The slide-in battery of a toy quadcopter needs a lower half, 200,000 a year, that also latches it; measure y forward from its tail end and z up from its underside. A lid of 25.6 x 61.0 mm closes it at z = 8.0 mm; a rib of the lid at y = 2.9 mm reaches down to z = 2.75 mm and stops the latch short of the cell. The lower half holds this cell of 22 x 44 x 8 mm, on foam tape with its underside at z = 3.0 mm, and a charging board of 23 x 11 x 0.8 mm, with a contact socket in the front wall centred at z = 6.5 mm and a micro-USB socket in the right wall at y = 54.3 mm. It runs on rails at x = ±12.05 mm, in a tunnel 26.0 mm wide and 12.9 mm high, to a stop at y = 61.08 mm; two catches on the aircraft's floor, from x = ±7.5 mm outward, offer forward faces at y = 6.05 mm. The belly is open below as far as y = 21 mm for a fingertip, and the pack must not go in upside down.

Everything that the fingertip needs is moulded into the tray, in ABS with 1.0 mm walls. The latch is a tongue of the floor, 19 mm wide, 18 mm long and 1.2 mm thick. Its two barbs, 0.9 mm deep, stand at y = 6.4 mm and so hold behind the catches with 0.35 mm of float.

Pressing the three ridges frees it with an estimated 6 N. That bends the tongue's root to 6 x 6 x 11.8/(19 x 1.2²) = 16 MPa, which is low enough for daily use. The tail face runs on 8 mm below the floor as a lip to pull on.

A fin 1.2 mm high under the front end passes between the rails. With the pack turned over it meets the tunnel's roof, where only 0.3 mm is free. The openings for both sockets run up to the rim, so no slide is needed. Ribs carry the charging board at z = 4.2 mm.

CAD program (CadQuery, mm):

```python
"""Battery tray."""

import math
import cadquery as cq

WALL = 1.1
RIB = 1.1
RIB_DRAFT = 0.8
SKIN_DRAFT = 0.6
PLAY = 0.2  # between mouldings that move on each other
CORNER_R, ROOT_R = 0.5, 0.3  # inside corners between walls, and at the roots of ribs and bosses
SHUT_DRAFT = 3.0  # the edges of openings in upright walls, where the mould's halves shut on each other
REAR = dict(hinge=(22.0, -39.6), top=21.9, reach=62.9, depth=9.2, level=15, neck=11.2, open=-23.5, shut=76.5, groove=(17.0, 10.0), finger=(3.3, 11.8))
REAR_SEAM_Z = REAR["top"] + PLAY
PACK_W, PACK_AT = 25.6, (0, -58.0, 17.5)
PACK_LIP_H, MOUTH_W = 8.0, 26.2  # its tail face runs on down to the belly: the lip by which it is pulled out; the shells' opening, at their seam
PACK_L, PACK_WALL, PACK_SPLIT, PACK_STEP = 61.0, 1.0, 8.0, 0.5
CHARGER_Y = (48.8, 59.8)
CHARGER_Z = 4.2
CHARGER_T = 0.8
CHARGER_REST_X = 4.6
SOCKET_SIZE = (6.4, 6.0, 3.0)
USB_W, USB_Y = 8.2, sum(CHARGER_Y) / 2  # takes a micro-USB B plug
LATCH_W, LATCH_T, LATCH_Y = 19.0, 1.2, (2.3, 20.3)  # a fingertip frees it with about 6 N
LATCH_RIDGES_Y = (6.5, 8.5, 10.5)
BARB_W = 2.0
BARB_Y = 6.4
BARB_H = 0.9
PACK_KEY_H = 1.2  # a fin under the pack that keeps it from going in upside down, which would reverse its poles


def tan(degrees):
    return math.tan(math.radians(degrees))


def stacked(radius, *levels):
    """A solid through the pack's plan at each level (z, inset)."""
    plans = [
        cq.Sketch()
        .rect(PACK_W - 2 * inset, PACK_L - 2 * inset)
        .vertices()
        .fillet(radius - inset)
        .moved(cq.Location(cq.Vector(0, PACK_L / 2, z)))
        for z, inset in levels
    ]
    return cq.Workplane("XY").placeSketch(*plans).loft(ruled=True)


def rib(x0, x1, y0, y1, root_z, tip_z, draft=RIB_DRAFT):
    """A rib, pad or window of that plan at its tip, wider toward its root."""
    spread = 2 * abs(tip_z - root_z) * tan(draft)
    return (
        cq.Workplane("XY", origin=((x0 + x1) / 2, (y0 + y1) / 2, root_z))
        .rect(x1 - x0 + spread, y1 - y0 + spread)
        .workplane(offset=tip_z - root_z)
        .rect(x1 - x0, y1 - y0)
        .loft(ruled=True)
    )


def cross_rib(x0, x1, y, root_z, tip_z, wide=RIB):
    return rib(x0, x1, y - wide / 2, y + wide / 2, root_z, tip_z)


def long_rib(x, y0, y1, root_z, tip_z, wide=RIB):
    return rib(x - wide / 2, x + wide / 2, y0, y1, root_z, tip_z)


def lip(z):  # its sides follow the shells' opening
    x, lean = MOUTH_W / 2 - 0.3 - (REAR_SEAM_Z - PACK_AT[2] - z) * tan(SHUT_DRAFT), (z + PACK_LIP_H) * tan(SKIN_DRAFT)
    return (
        cq.Sketch()
        .rect(2 * x, 1.2 - 0.25 + 2 * lean)
        .vertices("<Y")
        .fillet(0.8)
        .moved(cq.Location(cq.Vector(0, (0.25 + 1.2) / 2, z)))
    )


def rest_root(edge):
    """The hollow edges at the foot of the charger's rests, and up their sides."""
    spot = edge.Center()
    off = abs(abs(spot.x) - CHARGER_REST_X)
    if not CHARGER_Y[0] - 1.5 < spot.y < PACK_L - 0.5:
        return False
    at_floor = PACK_WALL - 0.1 < spot.z < PACK_WALL + 0.4 and off < 1.2
    upright = PACK_WALL + 0.4 <= spot.z < CHARGER_Z - 0.5 and off < 0.8
    return at_floor or upright


# The tray, and the room in it
lean = PACK_SPLIT * tan(RIB_DRAFT)
tray = stacked(1.2, (PACK_SPLIT, 0), (0.4, lean), (0, lean + 0.4))
room = (
    stacked(
        1.2 + CORNER_R,
        (PACK_SPLIT + PACK_WALL, PACK_WALL),
        (PACK_WALL, PACK_WALL + (PACK_SPLIT - PACK_WALL) * tan(RIB_DRAFT)),
    )
    .faces("<Z")
    .edges()
    .fillet(CORNER_R)
)
tray = tray.cut(room)

# The step by which the lid is located in the tray and welded to it
tray = tray.cut(stacked(1.2, (PACK_SPLIT + 0.1, PACK_STEP), (PACK_SPLIT - PACK_STEP, PACK_STEP + 0.03)))

# For the charging socket and the contacts
z, half = CHARGER_Z + CHARGER_T, SOCKET_SIZE[0] / 2 + 0.1
tray = tray.cut(rib(PACK_W / 2 - 1.5, PACK_W / 2 + 1, USB_Y - USB_W / 2, USB_Y + USB_W / 2, PACK_SPLIT + 1, z - 0.5, SHUT_DRAFT))
tray = tray.cut(rib(-half, half, PACK_L - 1.5, PACK_L + 1, PACK_SPLIT + 1, z - 0.1, SHUT_DRAFT))

tray = tray.union(cq.Workplane("XY").placeSketch(lip(0.6), lip(-PACK_LIP_H)).loft(ruled=True))

# The latch is a tongue of the floor, with two barbs and ridges for the fingertip
(tip, root), half = LATCH_Y, LATCH_W / 2
tray = tray.union(rib(-half - 0.2, half + 0.2, tip - 0.2, root + 0.5, 0.5, LATCH_T))
slot = (
    cq.Workplane("XY")
    .polyline([
        (-half - WALL, tip - 0.9), (half + WALL, tip - 0.9), (half + WALL, root), (half, root),
        (half, tip), (-half, tip), (-half, root), (-half - WALL, root),
    ])
    .close()
    .extrude(LATCH_T)
    .edges("|Z")
    .edges(">Y")
    .fillet(0.5)
)
tray = tray.cut(slot)
for x in (-half, half - BARB_W):
    barb = (
        cq.Workplane("YZ", origin=(x, 0, 0))
        .polyline([(BARB_Y, 0.3), (BARB_Y, -BARB_H), (BARB_Y + 0.4, -BARB_H), (BARB_Y + 2.6, 0), (BARB_Y + 2.6, 0.3)])
        .close()
        .extrude(BARB_W)
    )
    tray = tray.union(barb)
for y in LATCH_RIDGES_Y:
    tray = tray.union(rib(-6, 6, y - 0.35, y + 0.35, 0.3, -0.7, 10))

tray = tray.union(long_rib(0, PACK_L - 8, PACK_L - 1, 0.3, -PACK_KEY_H))

for x in (-CHARGER_REST_X, CHARGER_REST_X):
    rest = long_rib(x, CHARGER_Y[0] - 0.5, PACK_L - 0.5, 0.5, CHARGER_Z).union(
        cross_rib(x - 1, x + 1, CHARGER_Y[0] - 0.7, 0.5, CHARGER_Z + CHARGER_T)
    )
    tray = tray.union(rest)
tray = tray.edges().filter(rest_root).fillet(ROOT_R)

result = tray
```
